Design the conductor that joins the upper phase terminal of a 16 A breaker to the steel hairpin carrying its bimetal. Measure from the point where the M4 terminal screw's tip stands on the conductor's front face. A cage, 5.1 mm wide inside and reaching 4.45 mm below the screw's axis, slides round it there and clamps the wire on its back with up to 2 kN; the pocket ends 3.75 mm above the screw's axis. The hairpin's fixed leg, 1 mm thick and 6 mm wide, is centred on that axis. Its underside lies 7.0 mm below the datum, and it runs backward from 3.15 mm behind it. The hairpin's other leg ends 10.15 mm behind the datum, with its top 8.5 mm below, and moves up and down for calibration. Case ribs 2.5 to 2.55 mm apart hold conductor and fixed leg together, because pulling on the wire mustn't shift the trip point. Yearly need: 2,000,000.

Wiring must leave the calibration alone, so this plate has to be held firmly as well as carry 16 A. I make it an L of tinned brass, 1.5 mm thick, stamped in a progressive die. With the hairpin's 1 mm leg it makes a stack of 2.5 mm, which the ribs hold with about 0.05 mm of play at most.

The upright end is 4.8 mm wide and passes the 5.1 mm cage with 0.15 mm a side. Below the cage the strip widens to 5.3 mm. Its horizontal leg lies flat under the hairpin for 5.8 mm, which gives a brazed joint of 5.8 × 5.3 = 31 mm², several times the strip's own section of 8 mm².

The leg stops 1.2 mm short of the hairpin's moving leg. Any contact there would bypass the hairpin and block the adjustment. The bend has an inside radius of 1.5 mm, one thickness, so that the brass doesn't crack.

The part in FreeCAD (millimetres):

```python
"""Load plate.

x runs backward, y up and z across the width.
The brief's datum, at the screw's tip, is (-20.75, 31.9, 4.1) here.
"""

import math
import FreeCAD as App
import Part
from FreeCAD import Vector

TONGUE_X, TONGUE_T, TONGUE, TONGUE_ROOT, TONGUE_END = -20, 1.5, (1.7, 6.5), 27.35, 35.5
PHASE_SPAN = (1.7, 7)
LOAD_PLATE = [(TONGUE_X, TONGUE_END), (TONGUE_X, 24.15), (-11.8, 24.15)]  # middle line

x, end = LOAD_PLATE[0]
foot_end, foot_y = LOAD_PLATE[2]
z0, z1 = PHASE_SPAN
half = TONGUE_T / 2
inner_radius = TONGUE_T
outer_radius = inner_radius + TONGUE_T

# centre of the bend
cx = x + half + inner_radius
cy = foot_y + half + inner_radius


def bend(radius):
    """The quarter circle from the upright leg to the foot."""
    d = radius * math.sqrt(0.5)
    return Part.Arc(
        Vector(cx - radius, cy, z0),
        Vector(cx - d, cy - d, z0),
        Vector(cx, cy - radius, z0),
    ).toShape()


def line(start, stop):
    return Part.LineSegment(Vector(*start, z0), Vector(*stop, z0)).toShape()


outline = Part.Wire([
    line((x - half, end), (x - half, cy)),
    bend(outer_radius),
    line((cx, foot_y - half), (foot_end, foot_y - half)),
    line((foot_end, foot_y - half), (foot_end, foot_y + half)),
    line((foot_end, foot_y + half), (cx, foot_y + half)),
    bend(inner_radius),
    line((x + half, cy), (x + half, end)),
    line((x + half, end), (x - half, end)),
])
plate = Part.Face(outline).extrude(Vector(0, 0, z1 - z0))

# the tongue is narrower than the rest of the strip
above_tongue = Part.makeBox(
    TONGUE_T + 2, end - TONGUE_ROOT + 1, z1 - TONGUE[1] + 1,
    Vector(x - half - 1, TONGUE_ROOT, TONGUE[1]),
)

result = plate.cut(above_tongue).removeSplitter()
Part.show(result)
```
